This is the bending link of a robot's wrist, made 200 times a year, and it swings ±125° round a fixed hub of up to 72 mm radius. The hub stands on a neck of about 50 mm radius, which runs back along −x when the link is straight and must be cleared at both ends of the swing. From the wrist centre, with x toward the tool and y to the left, it takes one reducer at y = 120 (190 pilot, twelve M8 on 215), an 80 × 100 × 10 bearing centred at y = −81 with a 75 × 95 × 8 seal inboard, and the tool's reducer at x = 160 (156 pilot, eight M10 on 188); outboard of the bearing a module 2 pair of 54 and 46 teeth runs in oil, its second shaft carried by a 50 mm spigot at x = 100, held by four M6 on 62 at y = −60. Eight M6 hold the cover over the pair. Two M8 gauge cartridges zero the joints: one at x = −132, y = 100 drops its probe into a notch on the neck, and one behind the tool's reducer reaches past it to a notch in the tool flange. The payload brings 1.8 kN and 0.78 kN·m, the bending drive peaks at 3.6 kN·m, and each kilogram here hangs over 2.5 m ahead of the robot's shoulder.

Two cheeks hold the hub between them, so the load enters through a reducer on one side and a support bearing on the other. At 125° the second shaft's axis comes within 82 mm of the neck's, so the cast boss round it is slimmed to 33 mm radius at y = −20 and reaches its full 46 only at y = −47. That leaves 2.9 mm of gap to the cast neck and 6.8 mm of wall. With 2 mm more radius there the gap would be only 1.1 mm, which the two castings' variation can use up. The weight hangs far out, so I choose A356. A sand casting with cores gives the hollow shape at this volume, with 3 mm of stock on most machined faces. The 82 mm pocket above the spigot's seat is milled out of a 44 mm core. The hole for the bearing and the seal is cored 89 mm, which leaves 3 mm a side under the seal's 95 mm seat; a 92 mm core would leave only 1.5, which a shifted core can use up.

The left cheek ends in a ring from 95 to 120 mm radius, and the M8 threads at 107.5 lie in its middle. They are 20 mm deep, 2.5 diameters, because the metal is soft. The M10 threads at the tool end are 17.5 deep.

In the right cheek the two gear rooms are milled 117 and 100 mm wide round wheels of 112 and 96, and 23 deep from the cover's face at y = −120. The bearing and seal seats are bored from the same side, so they share an axis.

The bores that O-rings enter have long lead-ins. Two plug holes fill and drain the gear room, and a third opens into the room behind the tool's reducer.

The model, in CadQuery:

```python
"""Swing body."""

import math
import cadquery as cq

STOCK = 3  # on machined faces of castings
SNUG = 0.012  # a seat's interference where shoulders and circlips locate; twice that elsewhere
LEAD = 0.5  # lead-in chamfer
SEAL_LEAD = (1.2, 2.08)  # the 30 degree lead-in of a bore that an O-ring enters: width, length
PITCH = {3: 0.5, 4: 0.7, 5: 0.8, 6: 1, 8: 1.25, 10: 1.5, 12: 1.75, 16: 2, 20: 2.5, 24: 3}
TAP_DRILL = {3: 2.5, 4: 3.3, 5: 4.2, 6: 5, 8: 6.8, 10: 8.5, 12: 10.2, 16: 14, 20: 17.5, 24: 21}
CLEAR = {3: 3.4, 4: 4.5, 5: 5.5, 6: 6.6, 8: 9, 10: 11, 12: 13.5, 16: 17.5, 20: 22, 24: 26}
DRAIN_D, DRAIN_PITCH, DRAIN_L, DRAIN_SEAT = 10, 1, 8, 16  # the small plugs, DIN 908
GAUGE_D, GAUGE_THREAD, GAUGE_SPAN, PROBE_GAP = 8, 10, 47, 1  # the span is from the cartridge's seat to the notch pin's
LONG_REACH, GAUGE_PAD, GAUGE_SEAT = 82, 19, 22  # the reach of the long probe at the tool end; the cast pad under a cartridge or notch pin, and its milled seat
WAY = {"+X": (1, 0, 0), "-X": (-1, 0, 0), "+Y": (0, 1, 0), "-Y": (0, -1, 0), "+Z": (0, 0, 1), "-Z": (0, 0, -1)}
CENTRE = [(0, 0)]


def facing(way, x=0, y=0, z=0):
    """The plane through a point that looks that way."""
    return cq.Plane(origin=(x, y, z), xDir=WAY["+Y" if "X" in way else "+X"], normal=WAY[way])


def polar(r, angle):
    return r * math.cos(math.radians(angle)), r * math.sin(math.radians(angle))


def around(plane, r, angle):
    """The plane moved to a place on a circle, with its x outward."""
    outward = plane.toWorldCoords(polar(1, angle)) - plane.origin
    return cq.Plane(origin=plane.origin + outward * r, xDir=outward, normal=plane.zDir)


def ring(count, circle, first=0):
    return [polar(circle / 2, first + 360 * k / count) for k in range(count)]


def outline(points):
    """A closed sketch through points (x, y), or (x, y, corner radius)."""
    sketch = cq.Sketch().face(cq.Wire.makePolygon([cq.Vector(p[0], p[1], 0) for p in points], close=True))
    for x, y, radius in (p for p in points if len(p) == 3):
        sketch = sketch.vertices(cq.selectors.NearestToPointSelector((x, y, 0))).fillet(radius).reset()
    return sketch


def turned(profile, plane):
    """Revolves a profile of (radius, height) about the plane's normal."""
    half = cq.Plane(origin=plane.origin, xDir=plane.xDir, normal=plane.yDir * -1)
    return cq.Workplane(half).placeSketch(outline(profile)).revolve(360, (0, 0, 0), (0, 1, 0))


def disc(d, low, high, plane):
    return cq.Workplane(plane).workplane(offset=low).circle(d / 2).extrude(high - low)


def slab(points, low, high, plane):
    return cq.Workplane(plane).workplane(offset=low).placeSketch(outline(points)).extrude(high - low)


def oblong(x0, x1, y0, y1, radius=0):
    return [(x, y, radius) if radius else (x, y) for x, y in ((x0, y0), (x1, y0), (x1, y1), (x0, y1))]


def drilled(plane, points, d, depth, thread=0, core=0):
    """The drill's shape at each point; a thread is cut at its full size, above the core."""
    r = (core or d) / 2
    mouth = [(d / 2, 0), (d / 2, -thread), (r, -thread)] if thread else [(r, 0)]
    bit = turned([(0, 0), *mouth, (r, -depth), (0, -depth - 0.6 * r)], cq.Plane.XY()).val()
    return cq.Workplane(plane).pushPoints(points).eachpoint(lambda place: bit.moved(place), True).vals()


def tapped(plane, points, size, thread):
    return drilled(plane, points, size, thread + math.ceil(3 * PITCH[size]), thread, TAP_DRILL[size])


def through(plane, points, size, depth):
    return drilled(plane, points, CLEAR[size], depth + 1)


def drain_hole(plane, depth):
    return drilled(plane, CENTRE, DRAIN_D, depth, DRAIN_L + 2, DRAIN_D - DRAIN_PITCH)


def gauge_hole(plane, depth):
    return drilled(plane, CENTRE, GAUGE_D, depth, GAUGE_THREAD + 2, TAP_DRILL[GAUGE_D])


def faced(plane, d):
    return disc(d, 0, STOCK, plane).val()


def bored(plane, d, depth, sealed=False):
    """A bore that fits, with its lead-in."""
    r, (wide, long) = d / 2, SEAL_LEAD if sealed else (LEAD, LEAD)
    return turned([(0, -depth), (r, -depth), (r, -long), (r + wide, 0), (0, 0)], plane).val()


def gauge_pad(plane):
    """The stock on a casting for the seat of a cartridge or notch pin."""
    return disc(GAUGE_PAD, -1, STOCK, plane)


def section(x, y0, y1, z0, z1, n, draft):
    """The outline across X at x: widest at mid height, as full as n."""
    y, half, edges = (y0 + y1) / 2, (y1 - y0) / 2, []
    for high in (z1, z0):
        turns = [k * math.pi / 400 for k in range(401)]
        rise = [abs(math.sin(t)) ** (2 / n) if 0 < k < 400 else 0 for k, t in enumerate(turns)]
        across = [math.copysign(abs(math.cos(t)) ** (2 / n), math.cos(t)) for t in turns]
        taper = draft * abs(high)
        fine = [cq.Vector(x, y + (half - taper * r) * c, high * r) for c, r in zip(across, rise)]
        run = [0]
        for a, b in zip(fine, fine[1:]):
            run.append(run[-1] + (b - a).Length)
        points = [fine[0]]
        for k in range(1, 14):
            s = run[-1] * k / 14
            i = sum(length <= s for length in run) - 1
            points.append(fine[i] + (fine[i + 1] - fine[i]) * ((s - run[i]) / (run[i + 1] - run[i])))
        points.append(fine[-1])
        ways = [cq.Vector(0, -taper, way * high).normalized() * (run[-1] / 14) for way in (1, -1)]
        edges.append(cq.Edge.makeSpline(points, tangents=ways, parameters=[float(k) for k in range(15)], scale=False))
    return cq.Wire.assembleEdges(edges)


def even(rows, count=30):
    """Rows at even steps, on curves that pass through the given ones and never overshoot them."""
    steps = [math.hypot(b[0] - a[0], max(abs(v - u) for u, v in zip(a[1:5], b[1:5]))) for a, b in zip(rows, rows[1:])]
    rates = [[(v - u) / h for u, v in zip(a, b)] for a, b, h in zip(rows, rows[1:], steps)]
    slopes = [rates[0], *([2 * p * q / (p + q) if p * q > 0 else 0 for p, q in zip(a, b)] for a, b in zip(rates, rates[1:])), rates[-1]]
    for i in range(count):
        s, k = i * sum(steps) / (count - 1), 0
        while k < len(steps) - 1 and s > steps[k]:
            s, k = s - steps[k], k + 1
        t, h = s / steps[k], steps[k]
        yield [(1 + 2 * t) * (1 - t) ** 2 * a + t * (1 - t) ** 2 * h * p + t * t * (3 - 2 * t) * b + t * t * (t - 1) * h * q
               for a, b, p, q in zip(rows[k], rows[k + 1], slopes[k], slopes[k + 1])]


def body(rows, draft=2):
    """A smooth solid along X through rows (x, y0, y1, z0, z1, n)."""
    return cq.Solid.makeLoft([section(*r, math.tan(math.radians(draft))) for r in even(rows)])


A5_NOSE_D, A5_FLANGE, A5_BOLT_CIRCLE = 190, 58, 215
A6_PILOT_D, A6_FLANGE, A6_BOLT_CIRCLE = 156, 53, 188
A6_GAUGE_AT = (A6_BOLT_CIRCLE / 2, -122)  # radius and angle
PLUG_D = 18
PLUG_PITCH = 1.5
PLUG_TAP = 15
PLUG_SPOT, PLUG_SUNK = 25, 1.5  # on the swing body, a DIN 3852 spot face


def boss(plane, d, depth):
    """A round cast boss, its face in the plane."""
    return turned([(0, 0), (d / 2, 0, 2), (d / 2 + depth / 8, -depth), (0, -depth)], plane)


def gauge_lug(plane, thick, root):
    """The cast lug that holds a gauge cartridge out over the hub's neck."""
    return slab([(-root, -24), (13, -11, 8), (13, 11, 8), (-root, 24)], -thick, 0, plane)


SIDE = facing("-Y")  # sketches seen from the robot's right: x forward, y up
A5_Y = 62
A6_X = 213
HUB_Y = -60
TRUNNION_D, TRUNNION_SPIGOT, TRUNNION_COLLAR = 80, 50, 84
HAND_MODULE, HAND_DRIVER, HAND_DRIVEN = 2, 54, 46  # the spur pair under the side cover
CROSS_X = HAND_MODULE * (HAND_DRIVER + HAND_DRIVEN) / 2
B6816, SWING_SEAL = (TRUNNION_D, 100, 10), (75, 95, 8)
RING_FACE = facing("+Y", y=A5_Y + A5_FLANGE)
CHEEK_FACE = facing("-Y", y=-120)
HAND_FACE = facing("+X", A6_X - A6_FLANGE)
CHEEK_IN, GEAR_FLOOR, SUPPORT_Y = -62, -97, -76
CHEEK_ROWS = [(20, 66, 118, -116, 116, 6), (70, 58, 118, -109, 109, 5), (110, 36, 112, -96, 96, 3.5), (150, 6, 100, -78, 78, 2.5)]
COVER_POINTS = [(x, side * z) for x, z in ((-62, 38), (0, 70), (76, 56), (144, 36)) for side in (1, -1)]
A5_GAUGE = around(facing("+Y", y=53 + GAUGE_SPAN), 132, 180)
A6_GAUGE = around(facing("-X", A6_X - 3 - PROBE_GAP - LONG_REACH), *A6_GAUGE_AT)
SWING_PLUG = facing("+Y", 133, 111 - PLUG_SUNK)
CHEEK_PLUGS = [facing(way, 38, -107, side * 78) for way, side in (("+Z", 1), ("-Z", -1))]  # to fill and to drain the room of the spur pair
GEAR_ROOM, CROSS_ROOM = facing("-Y", y=GEAR_FLOOR), facing("-Y", CROSS_X, GEAR_FLOOR)
CROSS_HUB = facing("-Y", CROSS_X, HUB_Y)


def cheek():
    return (
        cq.Workplane(SIDE)
        .workplane(offset=-CHEEK_IN)
        .moveTo(*polar(88, 76))
        .lineTo(160, 50)
        .lineTo(160, -50)
        .lineTo(*polar(88, -76))
        .threePointArc((-88, 0), polar(88, 76))
        .close()
        .extrude(CHEEK_IN - CHEEK_FACE.origin.y + STOCK)
        .edges("|Y")
        .edges(">X")
        .fillet(26)
    )


def swing_body_casting():
    hand = HAND_FACE.origin.x + STOCK
    rim = RING_FACE.origin.y + STOCK
    window = [outline(oblong(-28, y, -z, z, 24)) for y, z in ((66, 40), (58, 56))]
    return (
        turned([(0, 64), (120, 64, 8), (120, rim), (0, rim)], facing("+Y"))
        .union(body(CHEEK_ROWS))
        .union(turned([(0, 72), (11, 72, 20), (57, 106, 10), (62, 115, 10), (102, 146, 8), (105, hand), (0, hand)], facing("+X")))
        .union(turned([(0, 0), (28, 0), (33, 20, 40), (46, 42, 20), (46, 4 - CHEEK_IN), (0, 4 - CHEEK_IN)], facing("-Y", CROSS_X)))  # slim enough to clear the hub's neck at 125 degrees
        .union(cheek())
        # room for the wrist body, the reducers and the cross shafts
        .cut(turned([(0, -130), (55, -130), (55, GEAR_FLOOR - STOCK), (44.5, GEAR_FLOOR - STOCK), (44.5, CHEEK_IN), (57, CHEEK_IN),
                     (59, 8), (76, 31), (92, 45), (92, 130), (0, 130)], facing("+Y")))
        .cut(turned([(0, 90), (28, 90, 4), (28, 142), (75, 148), (75, hand), (0, hand)], facing("+X")))
        .cut(cq.Workplane(facing("+X", 112)).placeSketch(window[0], window[1].moved(cq.Location(cq.Vector(0, 0, 150 - 112)))).loft())
        .cut(slab([(88, -76, 6), (126, -62, 10), (126, 62, 10), (88, 76, 6), (112, 0, 100)], 60, 92, facing("+Y")))
        .cut(turned([(0, 0), (22, 0, 4), (22, STOCK - GEAR_FLOOR), (47, STOCK - GEAR_FLOOR), (47, 130), (0, 130)], facing("-Y", CROSS_X)))
        .cut(slab(oblong(0, CROSS_X, -40, 40), STOCK - GEAR_FLOOR, 130, SIDE))
        .union(gauge_lug(A5_GAUGE, 18, 18))
        .union(disc(20, -24, 0, A6_GAUGE))
        .union(gauge_pad(A5_GAUGE))
        .union(gauge_pad(A6_GAUGE))
        .union(boss(facing("+Y", 133, 111), 30, 14))
    )


swing_seats = [
    faced(RING_FACE, 246),
    bored(RING_FACE, A5_NOSE_D, 57, sealed=True),
    faced(HAND_FACE, 216),
    bored(HAND_FACE, A6_PILOT_D, 15, sealed=True),
    disc(117, 0, 23, GEAR_ROOM).val(),
    disc(100, 0, 23, CROSS_ROOM).val(),
    bored(GEAR_ROOM, B6816[1] - SNUG, SUPPORT_Y - GEAR_FLOOR),
    bored(facing("-Y", y=SUPPORT_Y), SWING_SEAL[1], SWING_SEAL[2] + 1),
    disc(TRUNNION_D + 2, GEAR_FLOOR - HUB_Y, 0, CROSS_ROOM).val(),
    disc(TRUNNION_COLLAR + 2, -12, 0, CROSS_ROOM).val(),
    bored(CROSS_HUB, TRUNNION_SPIGOT, 44),
    faced(A5_GAUGE, GAUGE_SEAT),
    disc(PLUG_SPOT, 0, PLUG_SUNK, SWING_PLUG).val(),
    *[disc(DRAIN_SEAT, 0, 6, p).val() for p in CHEEK_PLUGS],
    faced(A6_GAUGE, GAUGE_SEAT),
]
swing_holes = [
    *tapped(RING_FACE, ring(12, A5_BOLT_CIRCLE, 15), 8, 20),
    *tapped(HAND_FACE, ring(8, A6_BOLT_CIRCLE, 22.5), 10, 17.5),
    *tapped(CHEEK_FACE, COVER_POINTS, 6, 14),
    *tapped(CROSS_HUB, ring(4, 62, 45), 6, 12),
    *gauge_hole(A5_GAUGE, 20),
    *gauge_hole(A6_GAUGE, 35),
    *drilled(SWING_PLUG, CENTRE, PLUG_D, 52, PLUG_TAP, PLUG_D - PLUG_PITCH),
    *[bit for p in CHEEK_PLUGS for bit in drain_hole(p, 39)],
    *through(RING_FACE, [polar(A5_BOLT_CIRCLE / 2, turn) for turn in range(90, 271, 60)], 6, 57),
]

result = (
    swing_body_casting()
    .cut(disc(400, 0, STOCK + 1, CHEEK_FACE))
    .cut(cq.Workplane().newObject(swing_seats))
    .cut(cq.Workplane().newObject(swing_holes))
)
```
